- Front half of a case on a robot's back; it holds battery and control board against the trunk.
- Datum: on the flat trunk wall it sits on, midway between that wall's two threads; x to the robot's left, y up, mm.
- Trunk wall: M2 threads at (42, 22) and (-42, -22); pegs 3.1 across and 2 long at (42, -22) and (-42, 22).
- Board: 92 x 53.6 x 1.6, with 2.4 holes at all four of those places; its front face is 18.2 from the wall.
- Battery: flat pack, 74 x 45 x 11, 92 g, lying under the board. A foam pad, 8 thick when free, is stuck to the board and presses on it.
- A lid closes the case from behind, level with the board's rear face, and is screwed on through the pegs' two places.
- The trunk's hip housing begins 29.2 below the datum.
- Falls: 20 g on the battery.
- 5,000 a year.

Everything goes in from behind, so this is a plain tray in ABS from a two-plate mould. It is 97.6 x 58 mm, which clears the hip housing by 0.2, with 2 mm sides and a 1.8 mm floor.

Four posts carry the board. Two on one diagonal let long M2 screws through into the trunk. The other two take the lid's 2.2 mm thread-forming screws, and are cored from the front, which keeps them from sinking and makes sockets for the trunk's pegs.

Low fences hold the pack with 0.1 mm to spare a side, and 5.4 mm is left above it, which squeezes the foam by a third. A 20 g knock is 18 N. On an end fence, 13 mm long and 1.3 thick, it acts 5.5 mm up: 18 x 5.5 / (13 x 1.3² / 6) = 27 MPa, which ABS takes.

A tongue at each corner, 1.2 mm high, enters the lid and keeps the seam in line.

The part in CadQuery (millimetres):

```python
"""Controller box. The origin lies 74.5 below the brief's datum and 20 in front of the trunk wall; +X left, +Y up, +Z forward."""

import cadquery as cq

DRAFT = 0.6  # least draft of moulded walls, degrees
SIDES = (1, -1)  # left, right
COVER_HOLE, COVER_PILOT, COVER_BOSS = 2.4, 1.75, 5.0  # the hole passes an M2 screw here; pilot and boss are for 2.2 thread-forming screws
COVER_WALL = 1.8
WAIST_Z = -20.0
TRUNK_X = 48.8
BOX_Y = (45.5, 103.5)
BOX_SEAM_Z = -39.8
BOX_CORNER = 5.0
BOX_POSTS = [(s * 42.0, y) for s in SIDES for y in (52.5, 96.5)]
LID_SCREWS, BOX_SCREWS = BOX_POSTS[::3], BOX_POSTS[1:3]  # one diagonal shuts the controller, the other holds it on the frame
BOX_WALL, BOX_CORE, TONGUE_HIGH = 2.0, 3.2, 1.2  # a tongue at each corner of the box enters the lid
CONTROL_THICK = 1.6
BOX_MID = sum(BOX_Y) / 2
BATTERY = (74.0, 45.0, 11.0)


def discs(centres, d):
    return cq.Sketch().push(centres).circle(d / 2)


def pad(x0, x1, y0, y1):
    return cq.Sketch().push([((x0 + x1) / 2, (y0 + y1) / 2)]).rect(abs(x1 - x0), abs(y1 - y0)).reset()


def tapered(sketch, z0, z1, draft=DRAFT):
    """The sketch extruded from z0 to z1, narrowing on its way."""
    return cq.Workplane("XY", origin=(0, 0, z0)).placeSketch(sketch).extrude(z1 - z0, taper=draft)


CONTROL_Z = BOX_SEAM_Z + CONTROL_THICK
BOX_FLOOR = WAIST_Z - COVER_WALL


def box_outline(inset=0.0):
    return (
        pad(inset - TRUNK_X, TRUNK_X - inset, BOX_Y[0] + inset, BOX_Y[1] - inset)
        .vertices("<Y")
        .fillet(max(2.8 - inset, 1))
        .reset()
        .vertices(">Y")
        .fillet(max(BOX_CORNER - inset, 1))
        .reset()
    )


def box_corners(inset, reach, z0, z1, draft):
    """The four corners of the box's wall, from that far inside its outer face."""
    corners = tapered(box_outline(inset), z0, z1, draft)
    for gap in (
        box_outline(BOX_WALL),
        pad(reach - TRUNK_X, TRUNK_X - reach, 0, 2 * BOX_MID),
        pad(-TRUNK_X, TRUNK_X, BOX_Y[0] + reach, BOX_Y[1] - reach),
    ):
        corners = corners.cut(tapered(gap, z0, z1, -draft))
    return corners


long, wide, _ = BATTERY
box = (
    tapered(box_outline(), BOX_SEAM_Z, WAIST_Z)
    .cut(tapered(box_outline(BOX_WALL), BOX_SEAM_Z, BOX_FLOOR))
    .union(box_corners(BOX_WALL / 2, 9, BOX_SEAM_Z, BOX_SEAM_Z - TONGUE_HIGH, 2))
    .union(tapered(discs(BOX_POSTS, COVER_BOSS + 0.5), BOX_FLOOR, CONTROL_Z))
    .cut(tapered(discs(LID_SCREWS, COVER_PILOT), CONTROL_Z, CONTROL_Z + 7, 0))
    .cut(tapered(discs(LID_SCREWS, BOX_CORE), WAIST_Z, CONTROL_Z + 7))
    .cut(tapered(discs(BOX_SCREWS, BOX_CORE), CONTROL_Z, BOX_FLOOR - 4))
    .cut(tapered(discs(BOX_SCREWS, COVER_HOLE), BOX_FLOOR - 4, WAIST_Z, 0))
)
# fences round the battery
for s in SIDES:
    side = pad(s * (long / 2 + 0.1), s * (long / 2 + 1.4), BOX_MID - 12, BOX_MID + 1)
    end = pad(-25, 25, BOX_MID + s * (wide / 2 + 0.1), BOX_MID + s * (wide / 2 + 1.4))
    box = box.union(tapered(side, BOX_FLOOR, BOX_FLOOR - 8)).union(tapered(end, BOX_FLOOR, BOX_FLOOR - 8))

result = box
```
